- Magnetises one pole of a six-pole, three-phase stepper motor. Two in series make a phase; 60,000 a year.
- Current: 5.8 A rms; at standstill up to 8.2 A without end. At 8.2 A it must give at least 175 ampere-turns.
- Cold resistance: 0.12 ohm at most.
- Datum: motor axis and the middle of the 66 mm stack.
- The insulated pole is up to 16.6 mm wide and 68.4 mm long. In the stack, the lined slot is free from radius 30.3 to 36.9 mm. Beyond the stack, walls at radii 28.95 and 35.75 mm bound the coil, and it may build 8.5 mm above the end face.
- Neighbouring poles stand at 60 degrees. A needle enters between them through a 3.4 mm mouth and must still pass when both coils are full.
- Both ends leave at the rear through a board whose far face is 43.1 mm from the datum.

Turns and wire size trade against each other in a fixed slot. With 1 mm enamelled copper, 24 turns give 24 × 8.2 = 197 ampere-turns. A mean turn is about 187 mm long, so the coil has 4.5 m of wire and about 0.1 ohm.

The wire is wound in place, as a finished coil would not pass the slot mouth. The layers hold 5, 4, 4, 4, 4 and 3 turns at 1.06 mm pitch. Five turns fill the space between the walls. The next layers stop at four, because the wire's start runs back past their rear heads along the outer wall, and the last holds the three turns that remain. The needle keeps its way: about 4.5 mm stays open between neighbouring coils.

The first bends have 1.5 mm radius, and each layer adds one pitch. The wire steps sideways at the front head and climbs to the next layer at the rear one, so the long sides lie straight. Both tails run straight back and stand 1 mm out of the board for soldering.

The part in FreeCAD (millimetres):

```python
"""Coil. Drawn over the wire's enamel."""

import FreeCAD as App
import Part
from FreeCAD import Vector
from math import cos, radians, sin

STATOR_L = 66
POLE_W = 14
FORMER_T = 1.2
GUARD_H = 8.5
WIRE_D, ENAMEL, WIRE_PITCH, WIRE_BEND_R = 1, 0.02, 1.06, 1.5
LAYER_TURNS = (5, 4, 4, 4, 4, 3)
FIRST_LAYER_Y = POLE_W / 2 + 1.85  # on the liners
BOARD_T = 1.6
WIRE_PROUD = 1
COIL_START = (34.9, 3.85, -STATOR_L / 2 - GUARD_H - BOARD_T - WIRE_PROUD)


def coil_moves():
    """The wire's way round a pole, as (straight length, radius of the quarter turn after it, its step along the pole).

    It comes down onto the former and bends the other way once, then steps on to the next turn at the front head, and climbs to the next layer at the rear one."""
    side = STATOR_L + 2 * (FORMER_T - WIRE_BEND_R) + WIRE_D
    head, tail = 2 * (FIRST_LAYER_Y - WIRE_BEND_R), side / 2 - COIL_START[2]
    moves = [(tail - side - 2 * WIRE_BEND_R, WIRE_BEND_R, 0), (FIRST_LAYER_Y - COIL_START[1] - 2 * WIRE_BEND_R, WIRE_BEND_R, 0)]
    for layer, turns in enumerate(LAYER_TURNS):
        radius, step = WIRE_BEND_R + layer * WIRE_PITCH, WIRE_PITCH / 2 * (1 if layer % 2 else -1)
        moves += [(side, radius, step), (head, radius, step), (side, radius, 0), (head, radius, 0)] * turns
        moves[-1] = (head + WIRE_PITCH, radius, 0)
    return [*moves[:-2], (tail, 0, 0)]


def spline(points, start, end):
    """A cubic spline through the points, over their chord length, with start and end as its end derivatives."""
    knots = [0.0]
    for a, b in zip(points, points[1:]):
        knots.append(knots[-1] + (b - a).Length)
    t = [knots[0]] * 3 + knots + [knots[-1]] * 3
    poles = [points[0], points[0] + start * (knots[1] / 3), *points[1:-1], points[-1] - end * ((knots[-1] - knots[-2]) / 3), points[-1]]
    for _ in range(40):
        for i in range(1, len(points) - 1):
            j = i + 3
            before = (t[j + 1] - t[j]) ** 2 / ((t[j + 1] - t[j - 2]) * (t[j + 1] - t[j - 1]))
            after = (t[j] - t[j - 1]) ** 2 / ((t[j + 2] - t[j - 1]) * (t[j + 1] - t[j - 1]))
            poles[i + 1] = (points[i] - poles[i] * before - poles[i + 2] * after) * (1 / (1 - before - after))
    curve = Part.BSplineCurve()
    curve.buildFromPolesMultsKnots(poles, [4] + [1] * (len(points) - 2) + [4], knots, False, 3)
    return curve


at, heading, turning = Vector(*COIL_START), Vector(0, 0, 1), Vector(0, 1, 0)
edges = []
laid = at
for k, (length, radius, step) in enumerate(coil_moves()):
    quarter = [at + heading * (length + radius * sin(radians(a))) + turning * (radius * (1 - cos(radians(a)))) + Vector(step * a / 90, 0, 0) for a in range(0, 91, 15)]
    at, blend = quarter[-1], radius / 6
    if step:
        quarter[0] = quarter[0] - heading * blend
        quarter[-1] = at + turning * blend
    edges.append(Part.LineSegment(laid, quarter[0]).toShape())
    if step:
        edges.append(spline(quarter, heading, turning).toShape())
    elif radius:
        edges.append(Part.Arc(quarter[0], quarter[3], quarter[-1]).toShape())
    laid = quarter[-1]
    heading, turning = turning, heading * (-1 if k else 1)

section = Part.Wire(Part.Circle(Vector(*COIL_START), Vector(0, 0, 1), WIRE_D / 2 + ENAMEL).toShape())
coil = Part.Wire(edges).makePipeShell([section], True, False)

result = coil
Part.show(result)
```
